The condenser of a small refrigeration unit must give up to 620 W to room air, which a fan draws from front to rear through a round opening of 115.6 mm. This part spreads the heat from 16 horizontal copper tubes, which are 6.35 mm thick when they are laced in and 6.6 mm after expanding; from the condenser's middle they lie in two rows, 15 mm in front and 15 mm behind, each with eight tubes at a pitch of 22.5 mm in height. It fits between end plates 138.8 mm apart and in a duct 180 mm high, with 80 mm of depth between the air filter and the fan's plate, and 2,500 condensers are built a year.

Air takes up heat poorly, so the tubes need a large surface in a small duct. I use 78 aluminium fins of 180 x 60 mm. Less the tube holes, both sides give about 78 x 2 x (0.0108 − 0.0006) = 1.6 m², or 620 / 1.6 = 390 W/m².

The fins are 0.2 mm thick at a pitch of 1.8 mm, which leaves 1.6 mm for the air. Each tube sits in the middle of a patch of 22.5 x 30 mm, so all tubes feed equal areas. The depth of 60 mm leaves about 20 mm before the fan's plate, where the air can draw together from the oblong face to the round opening.

Aluminium 1050 conducts well and is soft enough to draw collars from the sheet. The collars set the pitch and give the tubes a long contact. Their bore is 6.55 mm: 0.2 mm of play for lacing, and 0.05 mm of grip once the tubes are expanded. At 195,000 fins a year a press tool pays.

CAD program (build123d, mm):

```python
"""Fin pack, stood on one end: x runs along its height, y along its depth, both from the middle, and z along the tubes from the first fin's outer face."""

from build123d import *

FINS, FIN_T, FIN_PITCH, FIN_DEEP, FIN_HIGH = 78, 0.2, 1.8, 60, 180
FIN_X = ((FINS - 1) * FIN_PITCH + FIN_T) / 2
COND_Y = 69.5
ROW_PITCH = 30
TIER_PITCH = 22.5
TIERS = 8
ROWS = [COND_Y - ROW_PITCH / 2, COND_Y + ROW_PITCH / 2]
HAIRPIN = (6.35, 0.7)
FIN_BORE = HAIRPIN[0] + 0.2
FIN_TUBES = GridLocations(TIER_PITCH, ROW_PITCH, TIERS, len(ROWS)).locations
LOW = (Align.CENTER, Align.CENTER, Align.MIN)

with BuildPart() as pack:
    with Locations(*[(0, 0, k * FIN_PITCH) for k in range(FINS)]):
        Box(FIN_HIGH, FIN_DEEP, FIN_T, align=LOW)
    with Locations(*FIN_TUBES):
        Cylinder(FIN_BORE / 2 + FIN_T, 2 * FIN_X, align=LOW)
        Cylinder(FIN_BORE / 2, 2 * FIN_X, align=LOW, mode=Mode.SUBTRACT)

result = pack.part
```
